In the spring balancer of a heavy robot arm, this rod joins the spring plate to the eye that pulls on the arm, and slides 308 mm through a 60 mm bronze bush with a pull of 45 to 81 kN. The plate has a socket 60.1 mm wide and 20 mm deep with a 32 mm hole behind it, the eye has a flat face with an M30 × 1.5 thread 55 mm deep, and socket floor and eye face are 955 mm apart. With the rod fully drawn in, the eye's face is still 59 mm outside the bush, and only that stretch can be gripped once the rod is in place; the hall is dusty, and 20 are made a year.

The bush wants a hard, smooth and straight surface, and ground hardened shafting of 60 mm has it as bought. The rod is sawn a little long, its ends are faced square to 955 mm, and its sliding length is left untouched.

Both ends get an M30 × 1.5 thread, 55 mm deep: one for a stud into the eye, one for a bolt through the spring plate. Inside threads keep the full diameter up to both rims, so the end fills the plate's socket and butts on its floor. Both rims have a 1 mm chamfer. With a sharp one, the plate's end would shave the bronze as it enters the bush, and catch on the radius that a lathe tool leaves in the socket's corner: at a usual 0.8 mm, it would stop 0.5 mm short of the floor.

Tightening needs a hold, so two flats 50 mm across are milled from 15 to 45 mm behind the eye's face. They stop 14 mm short of the bush at the innermost position and never cut it. The section there, less thread and flats, is about 1,900 mm², so 81 kN makes 43 MPa.

The model, in OpenSCAD:

```openscad
// Balancer rod. Z runs from the floor of the spring plate's socket, at 0, to the eye's face.

$fn = 96;
eps = 0.01;

ROD_D = 60;
ROD_LENGTH = 955;
ROD_THREAD = 30;
FINE = 1.5;

ROD_FLATS = 50;
ROD_FLAT_ZS = [ROD_LENGTH - 45, ROD_LENGTH - 15];
ROD_CHAMFER = 1;  // spares the bush's bronze, and clears the radius in the socket's corner
ROD_THREAD_DEPTH = 55;

// A cylinder from z = 0 with both rims chamfered.
module disc(d, h, chamfer) {
    r = d / 2;
    rotate_extrude()
        polygon([
            [0, 0], [r - chamfer, 0], [r, chamfer],
            [r, h - chamfer], [r - chamfer, h], [0, h]
        ]);
}

// A fine-tapped hole, down from z = 0, with its core drilled on past the thread.
module fine_tap(d, depth, pitch = FINE) {
    r = d / 2;
    core = r - pitch / 2;
    bottom = -depth - 3 * pitch;
    rotate_extrude()
        polygon([
            [0, eps], [r, eps], [r, -depth], [core, -depth],
            [core, bottom], [0, bottom - 0.6 * core]
        ]);
}

difference() {
    disc(ROD_D, ROD_LENGTH, ROD_CHAMFER);

    // Spanner flats
    for (a = [0, 180])
        rotate([0, 0, a])
            translate([ROD_FLATS / 2, -ROD_D, ROD_FLAT_ZS[0]])
                cube([ROD_D - ROD_FLATS / 2, 2 * ROD_D, ROD_FLAT_ZS[1] - ROD_FLAT_ZS[0]]);

    // Threads in both ends
    mirror([0, 0, 1])
        fine_tap(ROD_THREAD, ROD_THREAD_DEPTH);
    translate([0, 0, ROD_LENGTH])
        fine_tap(ROD_THREAD, ROD_THREAD_DEPTH);
}
```
